The propeller of a small toy quadcopter turns on this shaft at up to 12,000 rpm. The motor drives a plastic gear that also carries the propeller, so the shaft guides and holds but passes no drive torque.

From the lower face of the lower bush, upward:
- Two oil-filled bronze bushes, 1.5 bore, lie at 0 to 2.0 and 8.6 to 10.6.
- The acetal gear's underside is at 10.8, with a hub 5 deep for the shaft. It is pressed on last, from above.
- The shaft enters from below, through both bushes.
- End play is 0.4 in all.
- Below the lower bush there is room 3.5 wide and 1.1 deep.
- Lift is 0.16 N upward. A finger may push the propeller hub sideways with 5 N at height 21.
- Indoor air, no re-oiling. Quantity: 800,000 a year.

Lift pulls the shaft upward, so it needs a shoulder under the lower bush and a firm hold in the gear. A headed pin gives both in one piece. At 800,000 a year, heading wire wastes far less steel and time than turning down bar.

- **Material:** 420 stainless, hardened and ground where it runs, for wear against bronze without rust.
- **Running diameter:** 1.45 mm, which leaves 0.05 mm of play in the bushes.
- **Head:** 2.4 x 0.6 mm, inside the room below the bush even at the end of its play.
- **Gear end:** the last 3.7 mm is stepped down to a 1.3 mm blank and knurled to about 1.4 mm. The crests therefore pass the 1.5 mm bushes without scoring them, then bite into the gear.
- **Length:** 16 mm under the head, which fills the gear's 5 mm hub.

The side push is worst at the step: 5 N x 8.9 mm / 0.216 mm³ = 206 MPa, far below the yield of hardened 420.

CAD program (build123d, mm):

```python
"""Rotor shaft. The head takes the rotor's lift; the far end is stepped down and knurled for the gear.
z = 0 is the upper face of the head, 0.2 below the lower bush in the middle of the end play; +z is up."""

from build123d import *

BUSH_BORE = 1.5
BUSH_PLAY = 0.05
SHAFT_D = BUSH_BORE - BUSH_PLAY
SHAFT_LENGTH = 16
SHAFT_HEAD_D = 2.4
SHAFT_HEAD = 0.6
KNURL_D, KNURL_LENGTH, KNURL_STEP = 1.3, 3.7, 0.3  # the crests rise to 1.4, and pass the bushes with 0.1 to spare
LEAD_IN = 0.3
DOWN = (Align.CENTER, Align.CENTER, Align.MAX)


def turned(profile):
    """A half section (r, z) for a revolve about z."""
    with BuildSketch(Plane.XZ) as sketch:
        with BuildLine():
            Polyline(*profile, close=True)
        make_face()
    return sketch.sketch


# the knurl is drawn plain, at the size of its blank
r, step = SHAFT_D / 2, SHAFT_LENGTH - KNURL_LENGTH
with BuildPart() as shaft:
    revolve(turned([(0, 0), (r, 0), (r, step - KNURL_STEP), (KNURL_D / 2, step), (KNURL_D / 2, SHAFT_LENGTH), (0, SHAFT_LENGTH)]), Axis.Z)
    Cylinder(SHAFT_HEAD_D / 2, SHAFT_HEAD, align=DOWN)
    chamfer(shaft.edges().group_by(Axis.Z)[-1], LEAD_IN, 0.15)
    fillet(shaft.edges().group_by(Axis.Z)[0], 0.2)

result = shaft.part
```
